The body of a 26 mm wide, 10 bar air valve joins sub-base, spool and end caps; 50,000 are needed a year, and solenoids hang 38.8 mm above its base. From the middle of the base face (x lengthwise), it meets M4 screws at y ±9.5; ports 6 wide at x 0, ±9.5 and ±19, 16 long but 8.8 at x 0; blanked ports 3.5 × 16 at ±27.25; a gasket 1.9 high on a 1.6 wide foot, midway between ports; and porous vent plates 14.1 × 15.6 × 2 at ±32. A 10 mm spool runs at z 15.5 in seal stacks for a 17 bore, butting at x ±3.2, with O-rings at ±4.9, ±14.4 and ±23.9 and an 18.1 end flange; the caps, at x ±41, bring M3 screws at y ±10, z 6.5 and 30.5, a pilot supply duct at z 28.5 and exhausts at y ±4.75, z 33.5.

Five deep ports at this volume suit die-cast A380. The chambers are cored from below with 1.8° of draft, then the base, ends and holes are milled and the bore turned. The sides stay as cast. Upright, 28 mm of wall above the parting line would drag in the die, so they lean in by 1° each way from that line, which takes 0.5 mm off each side at the eaves and still leaves 0.9 mm outside the screw holes. The end caps and the heads of the M4 screws stand up to 0.5 mm proud of the sides there, but within the 26 mm width. No groove marks the parting line, as even one 0.2 mm deep would lock the casting in both halves of the die.

A 17 mm bore can't pass between the M4 holes, which leave 14.7 mm. It stops at x ±3.2, where a 12 × 15 waist takes over and 1.2 mm of metal remains at the tightest corner. Port 1 is short there, so its mouth is opened to 6.6 × 9.4.

O-rings must slide past port edges on their way in, so the bore is relieved to 17.6 at the ports, with 1 in 3 slopes. Beyond the last seal it widens to 18, which the end flange grips by 0.1.

A rib crosses each chamber except port 1's. One 3.5 mm duct drilled through the ribs therefore takes air from port 1 alone to both caps. The gasket's groove is 1.5 deep and 1.5 wide at its floor, and side channels let the pilot exhaust out under the vent plates.

The model, in FreeCAD:

```python
"""Body."""

import math

import FreeCAD as App
import Part
from FreeCAD import Vector

BODY_L, WIDTH, CROWN, ARCH_R, EAVE_R = 82, 26, 38, 37, 1.5
FACE = BODY_L / 2
PARTING, SIDE_DRAFT = 6.5, 1  # the sides lean in both ways from the die's parting line
CORE_DRAFT = 1.8
GROOVE_DRAFT = 2
END_STOCK, BASE_STOCK = 0.8, 0.4
MOUNT_Y, MOUNT_D, POCKET_W, POCKET_Z = 9.5, 4.3, 7.6, 31
PITCH, PORT_W, PORT_L, SUPPLY_L, PORT_R, BLANK_W = 9.5, 6, 16, 8.8, 2.2, 3.5  # to be checked against the sheet of ISO 15407-1, size 26
INTAKE_W, INTAKE_L, INTAKE_H = 6.6, 9.4, 10.5  # port 1 is short between the screws, so it is opened out
VENT_W, VENT_L, ROOF, RIB_W, RIB_Z = 13, 14.5, 34.8, 7.4, 25.2
WEB = PITCH - PORT_W
BLANK_X, VENT_X = [2.5 * PITCH + (WEB + width) / 2 for width in (BLANK_W, VENT_W)]
PORTS = [(i * PITCH, PORT_W, PORT_L if i else SUPPLY_L) for i in range(-2, 3)]
BLANKS = [(s * BLANK_X, BLANK_W, PORT_L) for s in (-1, 1)]
VENTS = [(s * VENT_X, VENT_W, VENT_L) for s in (-1, 1)]
BREATHER_W = 14
BREATHER_L = 15.5
BREATHER_T = 2
CHANNEL_X = 35.5
CHANNEL_W = 4
GROOVE_W = 1.5
GROOVE_H = 1.5
FEED_Z, FEED_D, VENT_Z, VENT_Y, VENT_D, VENT_DEPTH = 28.5, 3.5, 33.5, 4.75, 2, 6  # pilot supply and exhaust
AXIS_Z, BORE, MOUTH_D, STACK_X, WAIST_W, WAIST_H = 15.5, 17, 18, 3.2, 12, 15
RELIEF_D, RELIEF_W, SLOPE, LEAD_IN = 17.6, 5.2, 3, 0.4  # lead-ins for seals slope 1 in 3
RING_T = 0.8
NEST_W = 1.8
SEAL_X = STACK_X + RING_T + NEST_W / 2
CAP_MID = 18.5
CAP_SCREWS = [(y, CAP_MID + z) for y in (-10, 10) for z in (-12, 12)]
TAP_L = 7.5
TAP_DRILL_L = 9.5
X_AXIS, Z_AXIS = Vector(1, 0, 0), Vector(0, 0, 1)


def along_x(d, x0, x1, y=0, z=0):
    return Part.makeCylinder(d / 2, abs(x1 - x0), Vector(min(x0, x1), y, z), X_AXIS)


def polygon_face(points):
    return Part.Face(Part.makePolygon(points + points[:1]))


def rounded_rectangle(x, width, length, radius, z=0):
    """Wire parallel to XY, centred on (x, 0, z)"""
    dx, dy = width / 2 - radius, length / 2 - radius
    arcs = [Part.makeCircle(radius, Vector(x + i * dx, j * dy, z), Z_AXIS, a, a + 90)
            for i, j, a in ((1, 1, 0), (-1, 1, 90), (-1, -1, 180), (1, -1, 270))]
    edges = []
    for arc, following in zip(arcs, arcs[1:] + arcs[:1]):
        edges += [arc, Part.makeLine(arc.Vertexes[-1].Point, following.Vertexes[0].Point)]
    return Part.Wire(edges)


def rounded_block(x, width, length, height):
    return Part.Face(rounded_rectangle(x, width, length, PORT_R)).extrude(Vector(0, 0, height))


def arched_bar():
    lean = math.radians(SIDE_DRAFT)
    reach = WIDTH / 2 * math.cos(lean) + (PARTING - CROWN + ARCH_R) * math.sin(lean)  # from the arch's centre, square to a side
    angle = lean + math.acos(reach / ARCH_R)  # where that side meets the arch
    half, eave = ARCH_R * math.cos(angle), CROWN - ARCH_R + ARCH_R * math.sin(angle)
    foot = WIDTH / 2 - (PARTING + BASE_STOCK) * math.tan(lean)
    left, right = Vector(-BODY_L, -half, eave), Vector(-BODY_L, half, eave)
    arch = Part.Arc(left, Vector(-BODY_L, 0, CROWN), right).toShape()
    sides = Part.makePolygon([right, Vector(-BODY_L, WIDTH / 2, PARTING), Vector(-BODY_L, foot, -BASE_STOCK),
                              Vector(-BODY_L, -foot, -BASE_STOCK), Vector(-BODY_L, -WIDTH / 2, PARTING), left])
    bar = Part.Face(Part.Wire([arch] + sides.Edges)).extrude(Vector(2 * BODY_L, 0, 0))
    eaves = [e for e in bar.Edges
             if abs(e.CenterOfMass.z - eave) < 0.01 and abs(abs(e.CenterOfMass.y) - half) < 0.01]
    return bar.makeFillet(EAVE_R, eaves)


def port_loop(x, width, length, grow=0, z=0):
    """What the middle of the gasket's cord encloses round a port."""
    return rounded_rectangle(x, width + WEB + grow, length + WEB + grow, 2 + grow / 2, z)


def port_rib():
    foot = RIB_W / 2 - (CROWN - RIB_Z) * math.tan(math.radians(3))
    section = [(-foot, RIB_Z), (foot, RIB_Z), (RIB_W / 2, CROWN), (-RIB_W / 2, CROWN)]
    rib = polygon_face([Vector(-FACE, y, z) for y, z in section]).extrude(Vector(BODY_L, 0, 0))
    return rib.makeFillet(2, [e for e in rib.Edges if e.CenterOfMass.z < RIB_Z + 0.01 and e.Length > FACE])


def port_core(x, width, length):
    sections = []
    for z in (-BASE_STOCK, ROOF):
        inset = z * math.tan(math.radians(CORE_DRAFT))
        sections.append(rounded_rectangle(x, width - 2 * inset, length - 2 * inset, PORT_R - inset, z))
    core = Part.makeLoft(sections, True, True)
    if x:  # a rib carries the pilot supply across every chamber but that of port 1
        core = core.cut(port_rib())
    return core.makeFillet(0.8, [e for e in core.Edges if e.CenterOfMass.z > ROOF - 0.01])


def groove_block(window, grow):
    spread = 2 * (GROOVE_H + BASE_STOCK) * math.tan(math.radians(GROOVE_DRAFT))
    return Part.makeLoft([port_loop(*window, grow + math.copysign(spread, grow), -BASE_STOCK),
                          port_loop(*window, grow, GROOVE_H)], True, True)


def base_groove():
    """The gasket's groove, drafted from its floor; a land stands round each open port"""
    blocks = [groove_block(window, GROOVE_W) for window in PORTS + BLANKS]
    groove = blocks[0].multiFuse(blocks[1:]).removeSplitter()
    for window in PORTS:
        groove = groove.cut(groove_block(window, -GROOVE_W))
    return groove


def screw_pocket():
    """Pocket for the head of the mounting screw on the +y side, open to that side"""
    sections = []
    for z in (POCKET_Z, CROWN):
        r = POCKET_W / 2 + (z - POCKET_Z) * math.tan(math.radians(3))
        start, end = Vector(-r, MOUNT_Y, z), Vector(r, MOUNT_Y, z)
        arc = Part.Arc(start, Vector(0, MOUNT_Y - r, z), end).toShape()
        sides = Part.makePolygon([end, Vector(r, WIDTH, z), Vector(-r, WIDTH, z), start])
        sections.append(Part.Wire([arc] + sides.Edges))
    return Part.makeLoft(sections, True, True)


def body_casting():
    end = [(FACE + END_STOCK - 0.25, -BASE_STOCK), (FACE + END_STOCK, PARTING), (FACE + END_STOCK - 0.5, CROWN + 1)]  # drafted stock
    casting = arched_bar()
    outline = end + [(-x, z) for x, z in reversed(end)]
    side = polygon_face([Vector(x, -WIDTH, z) for x, z in outline])
    casting = casting.common(side.extrude(Vector(0, 2 * WIDTH, 0)))
    for chamber in PORTS + VENTS:
        casting = casting.cut(port_core(*chamber))
    pocket = screw_pocket()
    casting = casting.cut(pocket).cut(pocket.rotated(Vector(0, 0, 0), Z_AXIS, 180))
    return casting.cut(base_groove())


def bore_profile():
    """Place and diameter, from the mouth to the shoulder; reliefs keep passing seals off the port edges"""
    reach = (RELIEF_W + SLOPE * (RELIEF_D - BORE)) / 2
    mouth = SEAL_X + 2.5 * PITCH - reach
    relief = [(reach, BORE), (RELIEF_W / 2, RELIEF_D), (-RELIEF_W / 2, RELIEF_D), (-reach, BORE)]
    return [(FACE, MOUTH_D + LEAD_IN), (FACE - LEAD_IN, MOUTH_D), (mouth + SLOPE * (MOUTH_D - BORE) / 2, MOUTH_D), (mouth, BORE),
            *[(SEAL_X + i * PITCH + x, d) for i in (1.5, 0.5) for x, d in relief], (STACK_X, BORE)]


def waist():
    r, h = WAIST_W / 2, (WAIST_H - WAIST_W) / 2
    a, b, c, d = [Vector(-STACK_X, y, AXIS_Z + z) for y, z in ((-r, h), (r, h), (r, -h), (-r, -h))]
    top = Part.Arc(a, Vector(-STACK_X, 0, AXIS_Z + WAIST_H / 2), b).toShape()
    bottom = Part.Arc(c, Vector(-STACK_X, 0, AXIS_Z - WAIST_H / 2), d).toShape()
    outline = Part.Wire([top, Part.makeLine(b, c), bottom, Part.makeLine(d, a)])
    return Part.Face(outline).extrude(Vector(2 * STACK_X, 0, 0))


body = body_casting().common(Part.makeBox(BODY_L, 2 * WIDTH, 2 * CROWN, Vector(-FACE, -WIDTH, 0)))

half_bore = polygon_face([Vector(STACK_X, 0, AXIS_Z), Vector(FACE, 0, AXIS_Z)]
                         + [Vector(x, d / 2, AXIS_Z) for x, d in bore_profile()])
bore = half_bore.revolve(Vector(0, 0, AXIS_Z), X_AXIS, 360)

cuts = [
    waist(),  # the bore narrows between the mounting holes
    rounded_block(0, INTAKE_W, INTAKE_L, INTAKE_H),
    along_x(FEED_D, -FACE, FACE, z=FEED_Z),
]
for s in (-1, 1):
    cuts.append(Part.makeCylinder(MOUNT_D / 2, POCKET_Z, Vector(0, s * MOUNT_Y, 0)))
    cuts.append(bore if s > 0 else bore.rotated(Vector(0, 0, 0), Z_AXIS, 180))
    # pilot exhaust leaves through a breather and a channel to the side
    cuts.append(rounded_block(s * VENT_X, BREATHER_W, BREATHER_L, GROOVE_H + BREATHER_T))
    cuts.append(Part.makeBox(CHANNEL_W, WIDTH, GROOVE_H, Vector(s * CHANNEL_X - CHANNEL_W / 2, 0, 0)))
    for y in (-VENT_Y, VENT_Y):
        cuts.append(along_x(VENT_D, s * FACE, s * (FACE - VENT_DEPTH), y, VENT_Z))
    for y, z in CAP_SCREWS:
        cuts.append(along_x(3, s * FACE, s * (FACE - TAP_L), y, z))
        cuts.append(along_x(2.5, s * FACE, s * (FACE - TAP_DRILL_L), y, z))

for tool in cuts:
    body = body.cut(tool)

result = body.removeSplitter()
Part.show(result)
```
